We need the cap that closes the wheel end of a grinding spindle and clamps its bearings' outer rings (55 outside, 47.5 inside). Measure outward from their face.

**Sleeve around it:** a 71 mm oil groove from 0 to 3, M60 x 1.5 left-hand to 12, a 61.2 bore to 17 for a 58 x 2 O-ring, then a 64 bore to its end at 23.5. A 4 mm weep hole points down at 20.

**Inside it, turning anticlockwise seen from outside at 15,500 rpm:** a slinger 47 across out to 8 (a cup, 44 inside its rim from 2.5 outward), a locknut 38 across to 22, and a flinger with a 30 mm hub from 22 and a 40 mm disc from 33.5 to 42.

A brass bushing, 43 outside and 12 long, is pressed in at 4 to 16. Oil thrown off the slinger must reach the groove. Coolant that gets past the flinger must reach the weep hole. Bearing widths vary a little. The cap comes off with a hook spanner.

Clamping, sealing and draining all happen on round faces, so the cap is turned from C45 and blackened. Its thread is left-handed, because drag from the rotor then tightens it.

A 54.5 mm nose presses on the outer rings. Eight notches, 3 wide and 2 deep, let oil through to the sleeve's groove wherever the thread stops. The 76 mm head stays 1 mm clear of the sleeve's end, which leaves travel for bearing widths.

Towards the wheel, a 31 mm bore and a 41 mm recess, 3.5 deep, surround the flinger with 0.5 mm gaps. Coolant that gets past falls into a groove 52 across and 4 wide, centred at 20. Six 3 mm holes lead out of it, so one is always within 30 degrees of the bottom. They open into a ring room outside the O-ring, above the weep hole.

The O-ring groove doubles as the thread's relief and squeezes the 2 mm cord by 20%. A 5 mm hole in the rim takes the spanner.

The part in build123d (millimetres):

```python
"""Front cap."""

from build123d import *

EDGE = 0.4
RELIEF_W = 3
FRONT = 52
NUT_END = 22
NUT_D = 38
BUSH_D = 43
BUSH_BORE = 39
CAP_D, CAP_T, CAP_L = 76, 12, 88.5 - FRONT
CAP_THREAD, CAP_THREAD_END, CAP_NOSE_D, CAP_NOSE_L = 60, 12.5, 54.5, 3  # M60 x 1.5, left-hand, so that any drag of the rotor tightens it
CAP_ROOM_D, CAP_ROOM_L, BUSH_END, CAP_FLOOR, CAP_RECESS = 48.5, 10, 16, NUT_END + 1, 3.5
CAP_SEAL_D = 58
CAP_SEAL_BORE = 61.2
CAP_PLAY = 0.1
NOTCHES, NOTCH_W, NOTCH_L = 8, 3, 2  # let oil through the front cap's nose, however it stands
CATCH_D, CATCH_W, WEEPS, WEEP_D, WEEP_AT = 52, 4, 6, 3, 20  # coolant that passes the front flinger falls into this groove, and leaves by the lowest hole
WEEP_ROOM_D = 64
WEEP_ROOM_END = 22
SPANNER_D = 5
SPANNER_L = 5
FLINGER_D = 40
FLINGER_HUB_D = 30
GAP = 0.5
CAP_SPIGOT = [(CAP_NOSE_D, 0, EDGE), (CAP_NOSE_D, CAP_NOSE_L), (CAP_THREAD, CAP_NOSE_L, 1), (CAP_THREAD, CAP_THREAD_END + 1), (CAP_SEAL_BORE - CAP_PLAY, CAP_THREAD_END + 2)]
FRONT_CAP_OUT = CAP_SPIGOT + [(CAP_SEAL_BORE - CAP_PLAY, WEEP_ROOM_END), (WEEP_ROOM_D - CAP_PLAY, WEEP_ROOM_END, EDGE), (WEEP_ROOM_D - CAP_PLAY, CAP_L - CAP_T),
                              (CAP_D, CAP_L - CAP_T, EDGE), (CAP_D, CAP_L, 1)]
CAP_ROOM = [(CAP_ROOM_D, 0, EDGE), (CAP_ROOM_D, CAP_ROOM_L), (BUSH_D, CAP_ROOM_L, EDGE), (BUSH_D, BUSH_END), (BUSH_BORE, BUSH_END), (BUSH_BORE, CAP_FLOOR), (FLINGER_HUB_D + 2 * GAP, CAP_FLOOR)]
UPWARD = (Align.CENTER, Align.CENTER, Align.MIN)


def half_section(corners):
    """The half section of a turned piece, in the XZ plane."""
    with BuildSketch() as section:
        with BuildLine():
            Polyline([(d / 2, z) for d, z, *_ in corners], close=True)
        make_face()
        for d, z, size in (c for c in corners if len(c) == 3):
            (chamfer if size > 0 else fillet)(section.vertices().sort_by_distance((d / 2, z))[0], abs(size))
    return (Plane.XZ * section.sketch).face()


def ring(outside, bore, start, length, edge=0):
    """The half section of a ring, groove or plain tube."""
    broken = (edge,) if edge else ()
    return half_section([(d, z, *broken) for d, z in ((bore, start), (outside, start), (outside, start + length), (bore, start + length))])


WEEP_HOLES = [Pos(0, 0, WEEP_AT) * p * Rot(0, 90, 0) for p in PolarLocations(CAP_SEAL_BORE / 2, WEEPS)]


def cap_recess(face):
    return [(FLINGER_D + 2 * GAP, face), (FLINGER_D + 2 * GAP, face - CAP_RECESS), (FLINGER_HUB_D + 2 * GAP, face - CAP_RECESS)]


def spanner_hole(d, face):
    return Pos(d / 2, 0, face - CAP_T / 2) * Rot(0, 90, 0)


def cap(outside):
    """Closes the sleeve; its nose clamps the outer rings."""
    d, face, _ = outside[-1]
    with BuildPart() as piece:
        revolve(half_section(outside + cap_recess(face) + CAP_ROOM[::-1]))
        revolve(ring(d, CAP_SEAL_D, CAP_THREAD_END, RELIEF_W), mode=Mode.SUBTRACT)
        with Locations(spanner_hole(d, face)):
            Hole(SPANNER_D / 2, SPANNER_L)
    return piece.part


with BuildPart() as front:
    add(cap(FRONT_CAP_OUT))
    with PolarLocations(CAP_NOSE_D / 2, NOTCHES):
        Box(CAP_NOSE_D / 4, NOTCH_W, NOTCH_L, align=UPWARD, mode=Mode.SUBTRACT)
    revolve(ring(CATCH_D, NUT_D, WEEP_AT - CATCH_W / 2, CATCH_W), mode=Mode.SUBTRACT)
    with Locations(WEEP_HOLES):
        Hole(WEEP_D / 2, 2 * WEEP_D)

result = front.part
```
